- Lines the bore for an air tool's power valve, a hollow spindle turned by a knob to one of four settings, 90° apart.
- Cover: aluminium. Measured back from its front face, an 11 mm bore starts at a shoulder at 9.5 mm and is open to the rear; a 9 mm supply chamber lies ahead of the shoulder.
- Outlet: a 5 mm passage going straight up, 17.5 mm back.
- Spindle: steel, 7.93 mm, put in from the rear. Four radial ports of 4, 2.6, 2 and 1.5 mm sit at 17.5 mm; only the upper one may pass air. A 1.5 mm O-ring sits at 21.5 mm. A 10.8 mm collar begins at 23.9 mm and must not rub.
- 6.3 bar with oil mist; turned a few times a day.
- 2,000 a year.

The spindle's port has to set the flow, so the bush must not throttle it. Its single port is 5 mm, wider than the largest spindle port and equal to the passage above.

It also has to keep the other three ports shut. On an 8 mm bore the 5 mm port spans 39 degrees either side of the top, and the 4 mm port, when it is the neighbour, begins 60 degrees away. That leaves 21 degrees, or 1.5 mm, of sealing land.

The bush is turned and reamed from C360 brass, which runs well against steel. The outside is 11.03 mm for a light press, and the bore is 8 mm, with 0.07 mm of play before pressing closes it a little. It is pushed in from the rear until it meets the shoulder. At 14 mm long it ends at 23.5 mm, 0.4 mm short of the collar, and covers the O-ring's place. A 0.7 mm cone at the rear, opening to 8.8 mm, leads the ring in.

CAD program (CadQuery, mm):

```python
"""Regulator bush. Z runs rearward from the cover's front face, and Y is up."""

import cadquery as cq

PRESS = 0.03
EDGE = 0.3
LEAD = 0.8
LEAD_L = 0.7
SUPPLY_D = 5
VALVE_AT = 17.5
REGULATOR_D = 8
REGULATOR_BUSH_D = 11
REGULATOR_BUSH_AT = 9.5
REGULATOR_BUSH_L = 14

start, end = REGULATOR_BUSH_AT, REGULATOR_BUSH_AT + REGULATOR_BUSH_L
outer = (REGULATOR_BUSH_D + PRESS) / 2
bore = REGULATOR_D / 2

bush = (
    cq.Workplane("XZ")
    .polyline([
        (bore, start),
        (outer - EDGE, start),
        (outer, start + EDGE),
        (outer, end - EDGE),
        (outer - EDGE, end),
        (bore + LEAD / 2, end),
        (bore, end - LEAD_L),
    ])
    .close()
    .revolve(360, (0, 0, 0), (0, 1, 0))
)

supply = cq.Workplane("XZ", origin=(0, 0, VALVE_AT)).circle(SUPPLY_D / 2).extrude(-REGULATOR_D)

result = bush.cut(supply)
```
